Needed: a removable plug that keeps two rubber check valves in the inlet tunnel of a wearable vacuum pump and lets the air through. Depths are from the pump's mounting face.

- The tunnel is cut in the pump's base, of anodised aluminium. Its mouth is threaded M6 × 0.5, below a 7.6 mm counterbore whose floor is at 2.2 mm.
- The tunnel is 5.1 mm wide and ends in a step at 8.76 mm.
- In it lie two valves with 5 mm flanges, 0.6 mm thick, and a 3 mm spacer between them. Each flange must be squeezed by a fifth, however hard the plug is tightened.
- The valves' mouths are 1.8 mm across.
- A self-adhesive mesh disc, 7 mm across, goes on the outer end, which may stand no higher than 1.2 mm below the mounting face.
- Sweat and rinsing water; it is undone for cleaning.
- 200 a year.

The squeeze must not depend on the user's hand, so the plug has a head that seats on the counterbore's floor, and the shank's length does the rest. From 2.2 to 8.76 mm there are 6.56 mm. Less the 3 mm spacer and two flanges at 0.48 mm, that leaves 2.6 mm of shank.

The head is 7.4 mm across, which carries the mesh disc, and 1 mm thick, which brings it exactly to the permitted height.

One hole serves as key and airway: a 2.5 mm hexagon, and beyond it a 2 mm round bore through the last 1 mm. The bore's 3.1 mm² is still more than the 2.5 mm² of a valve's mouth, and it leaves a broad ring of metal on the flange. The mesh disc covers the hexagon, so the disc is peeled off before the plug is undone, and a fresh one goes on afterwards.

The narrower bore is there to stop the key. With a hexagon right through, a key pushed through the plug's 3.6 mm would bear on the outer valve and could tear the rubber as it turns. Here it meets a shoulder 1 mm short of the valve, and still has 2.6 mm of hexagon to turn the plug by.

Under the head a 1 mm relief lets the thread run out, so the head seats fully. About three turns of the fine thread remain, enough to press rubber.

I turn it from 316, for the sweat, and broach the hexagon down to the shoulder; its 2.5 mm pilot drill, run in once more, clears the chips. In salt water a dry 316 thread makes the aluminium round it corrode, and could seize; so the thread gets a smear of PFPE grease, which leaves the rubber alone, each time the plug goes in.

CAD program (CadQuery, mm):

```python
"""Valve retainer. z = 0 is the head's underside, 2.2 mm below the pump's mounting face, and z runs into the tunnel. With its head seated, it squeezes the flanges of both check valves by a fifth. The air passes through its hexagon and the bore beyond."""

import math

import cadquery as cq

RETAINER_THREAD = 6
RETAINER_L = 2.6
RETAINER_HEAD_D = 7.4
RETAINER_HEAD_T = 1
RETAINER_KEY = 2.5
RETAINER_BORE_D, RETAINER_BORE_L = 2, 1  # beyond the hexagon; it stops the key short of the valve
RETAINER_RELIEF_D, RETAINER_RELIEF_L = 5.3, 1

key = (
    cq.Workplane("XY")
    .polygon(6, RETAINER_KEY / math.cos(math.radians(30)))
    .extrude(RETAINER_L - RETAINER_BORE_L, both=True)
)

retainer = (
    cq.Workplane("XY")
    .circle(RETAINER_HEAD_D / 2)
    .extrude(-RETAINER_HEAD_T)
    .faces(">Z")
    .workplane()
    .circle(RETAINER_RELIEF_D / 2)
    .extrude(RETAINER_RELIEF_L)
    .faces(">Z")
    .workplane()
    .circle(RETAINER_THREAD / 2)
    .extrude(RETAINER_L - RETAINER_RELIEF_L)
    .faces(">Z")
    .chamfer(0.2)
    .faces(">Z")
    .workplane()
    .hole(RETAINER_BORE_D)
    .cut(key)
)

result = retainer
```
